A valve's stem has two seals in series. The outer one sits in a part that a fitter can unscrew and replace while the system is full. Heights are from the top face of the sleeve that takes it.
- Sleeve: lead-in from 10.3 mm, 9.6 mm seal bore to −1.8 mm, M9 × 0.75 from −2.1 to −6.3 mm. An 8 × 1 mm O-ring seals in the bore.
- Stem: 3.95 mm, to be guided, sliding 3.1 mm. Its O-ring is 3.8 × 1.25 mm, kept in from below by a pressed ring 6.02 mm across and 1.2 mm thick.
- A snap ring on the stem comes up to −5.5 mm.
- Above: 11.2 mm across up to 2 mm, so a setting key passes, narrowing to 10 mm at 3 mm.
- If the inner seal leaks: 10 bar, 60 N upward.
- Turned with a common spanner; 120 °C; 100,000 a year.

The fitter swaps this piece whole, so it carries both its rings. I turn it from brass bar and mill a 10 mm hexagon on top. The flange under the hexagon is 11 mm across, just inside the setting key's path, and the whole head is 2.4 mm high.

The stem's O-ring drops into a pocket open at the bottom, 6 mm across and 2.9 mm deep. An open pocket is easier to cut and fill than a groove inside a 4 mm hole. It squeezes the ring 18%, and water pushes the ring toward its closed end. Above it, 4.7 mm of 4.0 mm bore guides the stem.

The outer ring's groove, 8 mm at its floor, lies under the flange and also relieves the thread. The pocket stops 0.5 mm below it, so the two never thin the same section. Beside the pocket about 1 mm of wall remains under the thread, which is enough for 60 N.

The model, in OpenSCAD:

```openscad
// Gland.

$fn = 96;

FINE = [9, 0.75, 8.2];  // thread: major diameter, pitch, core hole
EDGE = 0.3;  // small chamfers
PLUG_RING = [8, 1];
SMALL_GROOVE = 1.5;
GROOVE_WALL = 0.3;
PLUG_SEAL_D = 9.6;  // the sleeve's seal bore
PLUG_L = 5.2;  // the gland's length under its flange
POCKET_D = 6;
POCKET_L = 2.9;
GUIDE_D = 4;
GLAND_D = 11;
GLAND_FLANGE = 0.5;
GLAND_AF = 10;
GLAND_H = 2.4;
PLUG_GROOVE = -GROOVE_WALL - SMALL_GROOVE;
eps = 0.01;  // overlap of the cutters

PLUG = [
    [FINE[0] / 2 - 0.5, -PLUG_L],
    [FINE[0] / 2, 0.5 - PLUG_L],
    [FINE[0] / 2, -GROOVE_WALL],
    [PLUG_SEAL_D / 2 - 0.05, -GROOVE_WALL],
    [PLUG_SEAL_D / 2 - 0.05, 0]
];
POCKET = [
    [POCKET_D / 2 + 0.2, 0],
    [POCKET_D / 2, EDGE],
    [POCKET_D / 2, POCKET_L],
    [GUIDE_D / 2, POCKET_L]
];
GLAND = concat(PLUG, [
    [GLAND_D / 2, 0],
    [GLAND_D / 2, GLAND_H - (GLAND_D - GLAND_AF) / 2],
    [GLAND_AF / 2, GLAND_H]
]);

// An outline, moved along its axis.
function raised(points, by) = [for (p = points) [p[0], p[1] + by]];

// The outline closed to its axis, ready to revolve.
module section(points) {
    polygon(concat(points, [
        [0, points[len(points) - 1][1]],
        [0, points[0][1]]
    ]));
}

// The section of a ring or groove, from z upward.
module band(inner, outer, z, width) {
    translate([inner / 2, z])
        square([(outer - inner) / 2, width]);
}

module groove() {
    band(PLUG_RING[0], FINE[0] + 2 * eps, PLUG_GROOVE, SMALL_GROOVE);
}

module bore() {
    section(concat(
        [[POCKET_D / 2 + 0.2, -PLUG_L - eps]],
        raised(POCKET, -PLUG_L),
        [[GUIDE_D / 2, GLAND_H + eps]]
    ));
}

module around_hex() {
    translate([0, 0, GLAND_FLANGE])
        linear_extrude(height = GLAND_H)
            difference() {
                circle(r = GLAND_D);
                circle(d = GLAND_AF / cos(30), $fn = 6);
            }
}

difference() {
    rotate_extrude()
        difference() {
            section(GLAND);
            groove();
            bore();
        }
    around_hex();
}
```
